- End wall of a wooden tissue box, on the side where the box's bottom board slides out underneath it.
- Neighbours, with heights from the table: two long walls 122 mm apart, which end 13 mm past this wall's inner face, level with its outer face; a top panel resting on it at 75 mm.
- The board is 3 mm thick and slides with its underside at 6 mm, in grooves that reach up to 9.3 mm. Its leading end is bevelled by 1.1 mm on the upper side.
- To put the board back, the user turns the box over, lays the board on this wall's free edge and pushes. It must find the grooves.
- When the box is tipped, a 200 g carton leans on the wall.
- Humidity changes with the seasons, and the grooves must keep their distance.
- 500 a year.

The free edge is the only real decision. I put it 9.5 mm above the table, which makes the wall 65.5 mm high. That is 0.5 mm clear of the board in normal running, and 0.2 mm clear even when the board lies against the far side of its grooves. A board laid on the edge is then only 0.2 mm off line, and its 1.1 mm bevel leads it in.

The rest is a plain block, 122 mm long and 13 mm thick, flush with the long walls' ends. It is pine, grain along the 122 mm, so the distance between the grooves hardly changes with damp. The 2 N from a leaning carton is nothing to it.

It is crosscut from board already planed to 65.5 mm, so it needs no routing at all.

The part in FreeCAD (millimetres):

```python
"""Entry end wall, way up as in use. z = 0 is its free edge, 9.5 mm above the table."""

import FreeCAD as App
import Part
from FreeCAD import Vector

CAVITY_W = 122
WALL_T = 13
WALL_H = 75  # 66 clear over the bottom, for refills up to 64 high
PANEL_T = 3  # top panel and sliding bottom
PLAY = 0.5
LIP = 6  # from the rim to the groove
ENTRY_Z = LIP + PANEL_T + PLAY  # the entry wall's edge leads the bottom to the grooves

result = Part.makeBox(
    WALL_T, CAVITY_W, WALL_H - ENTRY_Z, Vector(-WALL_T / 2, -CAVITY_W / 2, 0)
)  # low enough for the bottom to pass

Part.show(result)
```
